Left main beam of a spraying drone's frame. Datum: mid-length, mid-height; y to the tail, z up.

- Cross beams meet its inner face, hinges its outer face, 25 mm apart. Legs and tank seats are at z ∓27.5.
- Hinges: M8 through bolts at y ±280 and ±347, z ±18; 6 mm dowels at (280, 0), (312, −18), (−280, 0), (−312, 18).
- Arm clips: M6 through bolts at y ±118, z ±18.
- Legs, below: M5 at y ±288, ±336.
- Load cells, on top: M5 through bolts at y −214, −200, −19, −5, 3 mm outboard.
- Deck, on top: M4 at y 296, 355.
- Battery guide, inside: M4 at (216.8, −8.5), (244.3, −3.6), (214.6, 3.8), (242.2, 8.7).
- Cables of 7, 7 and 5 mm enter by an 18 mm grommet on top at y 260. Leads cross to the hinges near y ±325.
- Bending 480 N m at mid-length, 330 N m at y 260; corrosive spray.
- 1,000 a year.

Everything bolts to a straight bar of constant outline, so it is a 6061-T6 extrusion, sawn to 724 mm, drilled in a jig and painted.

Two 2.5 mm ribs split the inside into three. The outer chambers hold the bolt rows, with rib and flange close on either side of each bolt. The middle one, 22 x 18.5 mm, is the cable channel. Flanges are 5 mm thick to take the M5 and M4 threads. The inner web is 4 mm for the battery guide's threads, the outer one 2.5 mm.

The section modulus is 8.0 cm³, or 6.6 cm³ at the load cell holes: 480 N m gives 73 MPa there, against a yield of about 240 MPa. Leads cross to the hinges through a 36 mm window inside and a 28 mm one outside. The 18 mm hole on top passes flange and upper rib to reach the channel, and cuts 0.5 mm into the inner web; that leaves 4.09 cm³ at the top edge, where 330 N m gives 81 MPa.

The model, in build123d:

```python
"""Left beam."""

import math
from collections import namedtuple
from build123d import *

FRAME_HEIGHT, FRAME_PITCH = 533, 10
FRAME_HALF_WIDTH = 182
BEAM_WIDTH, BEAM_HEIGHT, BEAM_LENGTH = 25, 55, 724
BEAM_WEB, BEAM_INNER_WEB, BEAM_FLANGE, BEAM_RIB = 2.5, 4, 5, (11, 13.5)
BEAM_TOP = BEAM_HEIGHT / 2
BEAM_X = FRAME_HALF_WIDTH - BEAM_WIDTH / 2
BAY_HALF_WIDTH = FRAME_HALF_WIDTH - BEAM_WIDTH
BOLT_ROWS = (-18, 18)
END_BEAM_Y, ROOT_TAIL_Y, CLIP_BOLT_Y = 347, 280, 118
ROOT_BOLT_HOLE = 8.5
ROOT_DOWELS = [(ROOT_TAIL_Y, 0), (312, BOLT_ROWS[0])]
ROOT_DOWEL_D = 6
OUTER_WINDOW_Y, OUTER_WINDOW_D = 334, 28
INNER_WINDOW_Y, INNER_WINDOW_D, WINDOW_DEPTH = 316, 36, 11
TOP_WINDOW_Y = 260
GROMMET_D = 18
LEG_Y = 312
LEG_SCREW_Y = (-24, 24)
CELL_X = 172.5
CELL_Y = (-170, 25)
CELL_BOLTS = (30, 44)
PACK_Y = 212
GUIDE_TOP = 516
GUIDE_KEY = 14
REAR_DECK_SCREW_Y = (296, 355)
PITCH = {3: 0.5, 4: 0.7, 5: 0.8, 6: 1, 8: 1.25, 10: 1.5}
CLEAR = {3: 3.4, 4: 4.5, 5: 5.5, 6: 6.6, 8: 9, 10: 11}
SIDES = (1, -1)
FRAME = Location((0, 0, FRAME_HEIGHT), (-FRAME_PITCH, 0, 0))


def tan(angle):
    return math.tan(math.radians(angle))


def point(place, *xyz):
    return (place * Pos(*xyz)).position


def outline(corners, plane=Plane.XY, r=0):
    """A face through the corners, rounded by r, or by a corner's own third number."""
    points, ends, edges = [Vector(c[:2]) for c in corners], [], []
    for corner, before, p, after in zip(corners, points[-1:] + points, points, points[1:] + points[:1]):
        radius = corner[2] if len(corner) > 2 else r
        a, b = (before - p).normalized(), (after - p).normalized()
        half = a.get_angle(b) / 2
        ends.append((p + a * (radius / tan(half)), p + b * (radius / tan(half))))
        if radius:
            edges.append(Edge.make_tangent_arc(ends[-1][0], -a, ends[-1][1]))
    face = Face(Wire(edges + [Edge.make_line(a[1], b[0]) for a, b in zip(ends, ends[1:] + ends[:1])]))
    return plane * (face if face.normal_at().Z > 0 else -face)


def oblong(x, y):
    return [(x[0], y[0]), (x[1], y[0]), (x[1], y[1]), (x[0], y[1])]


Bore = namedtuple("Bore", "at along d depth kind", defaults=["drill"])


def drill(bores):
    """Drilled, reamed and tapped holes. A "blind tap" has its core hole three pitches deeper; a "pointed" one shows the drill's point."""
    sizes = [(b, b.d, b.depth) for b in bores] + [(b, b.d - PITCH[b.d], b.depth + 3 * PITCH[b.d]) for b in bores if b.kind == "blind tap"]
    add([Solid.make_cylinder(d / 2, depth, Plane(b.at, z_dir=b.along)) for b, d, depth in sizes], mode=Mode.SUBTRACT)
    for b in bores:
        if b.kind == "pointed":
            add(Solid.make_cone(b.d / 2, 0, b.d / 2 / tan(59), Plane(b.at, z_dir=b.along).offset(b.depth)), mode=Mode.SUBTRACT)


BEAM_OUTLINE = oblong((-BEAM_WIDTH / 2, BEAM_WIDTH / 2), (-BEAM_TOP, BEAM_TOP))
GUIDE_SEATS = [Location(Plane((side * BAY_HALF_WIDTH, PACK_Y + GUIDE_KEY, GUIDE_TOP), x_dir=(0, -side, 0), z_dir=(-side, 0, 0))) for side in SIDES]
GUIDE_SCREWS = [(x, y) for x in (-14, 14) for y in (-29, -16.5)]


def side_beam_section(side):
    """Two ribs back the bolts, and the cables run between them"""
    x, top = (side * (BEAM_INNER_WEB - BEAM_WIDTH / 2), side * (BEAM_WIDTH / 2 - BEAM_WEB)), BEAM_TOP - BEAM_FLANGE
    with BuildSketch() as section:
        add(outline(BEAM_OUTLINE, r=2))
        for z in ((-top, -BEAM_RIB[1]), (-BEAM_RIB[0], BEAM_RIB[0]), (BEAM_RIB[1], top)):
            add(outline(oblong(x, z), r=1), mode=Mode.SUBTRACT)
    return section.face()


def side_beam_bores(side):
    face, inward, outward = side * BEAM_WIDTH / 2, (-side, 0, 0), (side, 0, 0)
    guide = FRAME.inverse() * GUIDE_SEATS[0]
    bores = [Bore((0, TOP_WINDOW_Y, BEAM_TOP), (0, 0, -1), GROMMET_D, BEAM_TOP - BEAM_RIB[0] + 2, "blind")]
    for end in SIDES:
        bores += [Bore((face, end * y, z), inward, d, BEAM_WIDTH) for y, d in ((END_BEAM_Y, ROOT_BOLT_HOLE), (ROOT_TAIL_Y, ROOT_BOLT_HOLE), (CLIP_BOLT_Y, CLEAR[6])) for z in BOLT_ROWS]
        bores += [Bore((face, end * y, end * z), inward, ROOT_DOWEL_D + 0.1, BEAM_WEB + 0.5) for y, z in ROOT_DOWELS]
        bores += [Bore((face, end * OUTER_WINDOW_Y, 0), inward, OUTER_WINDOW_D, BEAM_WEB + 1, "pointed"),
                  Bore((-face, end * INNER_WINDOW_Y, 0), outward, INNER_WINDOW_D, WINDOW_DEPTH, "pointed")]
        bores += [Bore((0, end * LEG_Y + y, -BEAM_TOP), (0, 0, 1), 5, BEAM_FLANGE, "tap") for y in LEG_SCREW_Y]
    bores += [Bore((side * (CELL_X - BEAM_X), y - ahead, BEAM_TOP), (0, 0, -1), CLEAR[5], BEAM_HEIGHT) for y in CELL_Y for ahead in CELL_BOLTS]
    bores += [Bore((0, y, BEAM_TOP), (0, 0, -1), 4, BEAM_FLANGE, "tap") for y in REAR_DECK_SCREW_Y]
    return bores + [Bore((-face, *tuple(point(guide, *at, 0))[1:]), outward, 4, BEAM_INNER_WEB, "tap") for at in GUIDE_SCREWS]


side = 1

with BuildPart() as beam:
    extrude(Plane.XZ * side_beam_section(side), BEAM_LENGTH / 2, both=True)
    drill(side_beam_bores(side))

result = beam.part
```
